A teaching robot needs grip on table tops, vinyl floors and printed paper. Design the tyre for its two drive wheels, 20,000 pieces a year.

It goes on a rigid plastic rim 55.2 mm across and 14 mm wide. Round the middle of the rim runs a ridge 3 mm wide at its foot and 0.8 mm high. The axle stands 31 mm above the floor, and the car's side wall is 9 mm inboard of the rim's middle.

Each wheel carries about 1.3 N and sees at most 0.08 N m, when the motor stalls. The car turns on the spot by running its wheels in opposite directions, so the tread also scrubs sideways. Assemblers fit the tyre by hand, and it must neither creep round the rim nor walk off it.

TPE grips smooth floors and moulds like any thermoplastic, with no curing step, so I choose it over vulcanised rubber.

The bore is 54.2 mm, which stretches 1.8 % on the rim. With a modulus of about 5 MPa and 38 mm² of section, the hoop tension is 3.5 N. That presses on the rim with 22 N in all and holds 11 N at a friction of 0.5. Stall needs only 0.08 / 0.0276 = 2.9 N, so no glue is needed. A groove in the bore takes the rim's ridge and stops the tyre walking off.

The tread is 62 mm across in the middle and falls 1.6 mm toward the edges, so contact stays near the middle when the car spins. It has 76 cross ribs, 0.5 mm high. A narrow plain band joins them at the middle, where the mould parts.

CAD program (CadQuery, mm):

```python
"""Tyre."""

import cadquery as cq

WHEEL_R = 31
TYRE_W, TYRE_CROWN, TREAD_RIBS, TREAD_DEPTH = 14, 1.6, 76, 0.5
TREAD_SEAM = 0.5
RIM_R = 27.6
RIDGE_W, RIDGE_H, TYRE_STRETCH = 3, 0.8, 0.5


def ridge(r):
    return [(r, -RIDGE_W / 2), (r + RIDGE_H, -RIDGE_W / 2 + 0.4), (r + RIDGE_H, RIDGE_W / 2 - 0.4), (r, RIDGE_W / 2)]


half, bore, shoulder = TYRE_W / 2, RIM_R - TYRE_STRETCH, WHEEL_R - TYRE_CROWN
groove_angle = 0.4 * 360 / TREAD_RIBS
floor = [(shoulder - TREAD_DEPTH - 0.3, -half - 0.3), (WHEEL_R - TREAD_DEPTH, 0), (shoulder - TREAD_DEPTH - 0.3, half + 0.3)]
groove = (
    cq.Workplane("XZ")
    .moveTo(*floor[0])
    .threePointArc(floor[1], floor[2])
    .lineTo(WHEEL_R + 1, half + 0.3)
    .lineTo(WHEEL_R + 1, -half - 0.3)
    .close()
    .revolve(groove_angle, (0, 0, 0), (0, 1, 0))
    .cut(cq.Workplane("XY").box(4 * WHEEL_R, 4 * WHEEL_R, TREAD_SEAM))  # the seam runs on through the grooves
)
grooves = (
    cq.Workplane("XY")
    .polarArray(0, 180 / TREAD_RIBS - groove_angle / 2, 360, TREAD_RIBS)
    .eachpoint(lambda loc: groove.val().moved(loc))
)

outline = (
    cq.Workplane("XY")
    .polyline([(shoulder, -half), (bore, -half), *ridge(bore), (bore, half), (shoulder, half)])
    .threePointArc((WHEEL_R, 0), (shoulder, -half))
    .close()
)
section = cq.Sketch().face(outline.val()).vertices(">X").fillet(1).reset()
tyre = (
    cq.Workplane("XZ")
    .placeSketch(section)
    .revolve(360, (0, 0, 0), (0, 1, 0))
    .cut(grooves)
)

result = tyre
```
